Stern wall of the tool skid under our ROV. It keeps the skid's two sides apart and carries the trim ballast. Coordinates are from the skid's centreline at ground level, x to the right and z up.

- The sides' inner faces are at x = ±250. Each has 6.6 mm holes at z = 59 and 150 and is 25 mm thick.
- The skid's top plate lies on the wall at z = 172.
- Two steel bars, 340 × 12 × 40 mm and 1.3 kg each, hang on its front face, centred at x = 70 and z = 36. Their 9 mm holes are at x = -80 and 220.
- A valve pack stands just ahead, from x = -100 to 100 and from z = 82 up. We want to see its lower half from astern, and water must drain.

A hydraulic power pack, from x = 150 to 240 and z = 62 to 152, reaches 3 mm further aft than the valves. From there to the sides' stern ends there are 32 mm fore and aft for the wall. Recovery gives 3 g. Twelve a year, in sea water.

At 3 g the ballast pulls with 2 × 1.3 × 29.4 = 76 N, so stiffness and room for threads set the thickness, not strength. HDPE sheet of 20 mm does it. It does not corrode, adds almost no weight in water, and is routed without a mould.

The wall is 500 mm wide and runs from z = 16, level with the bars' lower edge, up to the top plate. Each end has two M6 threads, 18 mm deep. A 40 mm screw with its washer reaches 13 mm into them.

A window from x = -190 to 140 and z = 75 to 140 shows the valves and lets the water out. Its 25 mm corners suit the router and leave no notch. Below it stays a strip 59 mm high, and the ballast's two 9 mm holes sit there with 15 mm of plastic under them.

The part in FreeCAD (millimetres):

```python
"""Skid rear."""

import FreeCAD as App
import Part
from FreeCAD import Vector

AFT = Vector(0, 1, 0)
SIDES = (-1, 1)
PORT_THREAD, POWER_THREAD, TETHER_THREAD = 11.11, 12.7, 19.05  # 7/16-20, 1/2-20 and 3/4-16 UNF, not used in this wall
PITCH = {2: 0.4, 3: 0.5, 4: 0.7, 5: 0.8, 6: 1, 8: 1.25, 10: 1.5, PORT_THREAD: 1.27, POWER_THREAD: 1.27, TETHER_THREAD: 1.588, 12: 1, 16: 1}
CLEAR = {2: 2.4, 3: 3.4, 4: 4.5, 5: 5.5, 6: 6.6, 8: 9, 10: 11}
INNER = 250
WALL = 20
SKID_TOP_Z = 172
WALL_SCREW_Z = (59, 150)
WEIGHT = (340, 12, 40)
WEIGHT_X = 70
WEIGHT_Z = 36
WEIGHT_BOLT = 150
WEIGHT_BOLT_X = [WEIGHT_X + s * WEIGHT_BOLT for s in SIDES]


def slab(x0, x1, z0, z1, r=0):
    """A plate as thick as the wall, with its corners rounded to r."""
    plate = Part.makeBox(x1 - x0, WALL, z1 - z0, Vector(x0, -WALL / 2, z0))
    if r:
        corners = [e for e in plate.Edges if e.BoundBox.YLength > WALL / 2 and abs(e.CenterOfMass.y) < 0.001]
        plate = plate.makeFillet(r, corners)
    return plate


def holes(shape, points, out, d, depth):
    """Holes from points on a face that looks along out."""
    return shape.cut([Part.makeCylinder(d / 2, depth, p, out * -1) for p in points])


def tapped(shape, points, out, d, depth):
    """Blind threads, with the tap drill two pitches deeper."""
    shape = holes(shape, points, out, d, depth)
    return holes(shape, points, out, d - PITCH[d], depth + 2 * PITCH[d])


def skid_wall(low):
    shape = slab(-INNER, INNER, low, SKID_TOP_Z)
    for s in SIDES:
        shape = tapped(shape, [Vector(s * INNER, 0, z) for z in WALL_SCREW_Z], Vector(s, 0, 0), 6, 18)
    return shape


wall = skid_wall(WEIGHT_Z - WEIGHT[2] / 2)
wall = wall.cut(slab(-190, 140, 75, 140, 25))
wall = holes(wall, [Vector(x, WALL / 2, WEIGHT_Z) for x in WEIGHT_BOLT_X], AFT, CLEAR[8], WALL)

result = wall.removeSplitter()
Part.show(result)
```
